At the nose of each of a robot's four track units, the rubber track turns back round a free-running roller. We need 400 a year.

The track is 96 mm wide. Its inner face runs at a radius of 37 mm, with teeth 5 mm high across it. In the middle stands a row of guide horns, 14 mm high, 17 mm wide at the root and 13 at the tip, which must keep the track from running off sideways.

The roller turns on two ball bearings, 12 × 28 × 8 mm, whose outer faces are 78 mm apart. A sleeve 15.9 mm across sits between their inner rings and stands still. The middle between the bearings lies 1.9 mm from the track's middle, toward the robot's hull. Measure everything from the track's middle.

Under full pull the track loads the roller with about 1,250 N, at some 200 rpm. It runs in mud, sand and water, without grease.

Mud, water and no grease point to acetal: it doesn't rust, and rubber teeth slide on it. The load is mild, 1,250 N over 42 mm of running width and 64 mm of diameter, or about 0.5 MPa on average. Only the teeth's tips touch, so under each it is a few times that, still little for acetal. The roller is turned from rod.

The teeth's tips run at 37 − 5 = 32 mm, so the roller is 64 mm across. It touches them on a 16 mm band at each end and on two 5 mm ribs. The ribs stand 19 mm apart to guide the horns. They end 5 mm short of the horns' roots, where a horn is about 15.5 mm wide, so a centred horn has 1.75 mm on each side. Elsewhere it is cut down to 34 mm, which clears the horns' tips by 6 mm and gives mud somewhere to go.

The ribs are centred on the horns, and so stand 1.9 mm off the middle between the bearings, away from the hull. Centred between the bearings, one rib would bite about 0.15 mm into the horns, and the other would stand 3.65 mm away. The roller therefore goes in only one way round: turned about, a rib would bite about 2 mm into the horns. A groove in one end face, 2 mm wide and 1 mm deep, marks the end that looks away from the hull.

Each bearing is pressed into a 27.92 mm seat, 8 mm deep. The shoulder behind it is relieved to 24 mm, so it touches only the outer ring. A 17 mm bore clears the still sleeve.

CAD program (build123d, mm):

```python
"""Idler roller, drawn along z about the middle between its bearings, not about the track's middle; +z looks away from the hull. The horns run between two ribs."""

from collections import namedtuple
from build123d import *

EDGE = 0.3  # broken edge of turned pieces
LEAD_IN = 0.5  # chamfer at the mouth of a seat
Bearing = namedtuple("Bearing", "name bore od width inner")
IDLER_BEARING = Bearing("6001", 12, 28, 8, 17.1)
NOSE_R = 37
TOOTH_R = 5
HORN_WAY = 19
IDLER_D = 2 * (NOSE_R - TOOTH_R)
IDLER_W = 78
IDLER_BAND = 16
IDLER_WAIST = 34
IDLER_RIB = 5
RIBS_OUT = 1.9  # from the middle between the bearings to the track's middle, where the horns run
MARK_D, MARK_W, MARK_DEPTH = 46, 2, 1  # a groove in the end face that looks away from the hull
IDLER_BORE = 17
IDLER_SLEEVE_L = IDLER_W - 2 * IDLER_BEARING.width


def half_section(*corners):
    """Half the section of a turned piece from (diameter, z) corners. Outer corners are broken by EDGE, or by a third number."""
    spots = [Vector(c[0] / 2, c[1]) for c in corners]
    sense = sum(a.cross(b).Z for a, b in zip(spots, spots[1:] + spots[:1]))
    points = []
    for k, (spot, corner) in enumerate(zip(spots, corners)):
        back, on = (spots[k - 1] - spot).normalized(), (spots[(k + 1) % len(spots)] - spot).normalized()
        square_outer = on.cross(back).Z * sense > 0 and abs(back.dot(on)) < 0.01 and spot.X > 0
        size = corner[2] if len(corner) > 2 else EDGE * square_outer
        points += [spot + back * size, spot + on * size] if size else [spot]
    return Face(Wire.make_polygon([(p.X, 0, p.Y) for p in points]))


end, seat, shoulder, relief, way = IDLER_W / 2, IDLER_BEARING.od - 0.08, IDLER_SLEEVE_L / 2, IDLER_BEARING.od - 4, HORN_WAY / 2
half = lambda way: [(IDLER_WAIST, way), (IDLER_D, way, 0), (IDLER_D, way + IDLER_RIB, 0), (IDLER_WAIST, way + IDLER_RIB), (IDLER_WAIST, end - IDLER_BAND), (IDLER_D, end - IDLER_BAND, 0),
        (IDLER_D, end, 1), (seat, end, LEAD_IN), (seat, shoulder), (relief, shoulder), (relief, shoulder - 1.5), (IDLER_BORE, shoulder - 1.5)]
with BuildPart() as roller:
    revolve(half_section(*half(way + RIBS_OUT), *[(c[0], -c[1], *c[2:]) for c in reversed(half(way - RIBS_OUT))]))
    revolve(half_section((MARK_D - MARK_W, end - MARK_DEPTH, 0), (MARK_D + MARK_W, end - MARK_DEPTH, 0), (MARK_D + MARK_W, end, 0), (MARK_D - MARK_W, end, 0)), mode=Mode.SUBTRACT)

result = roller.part
```
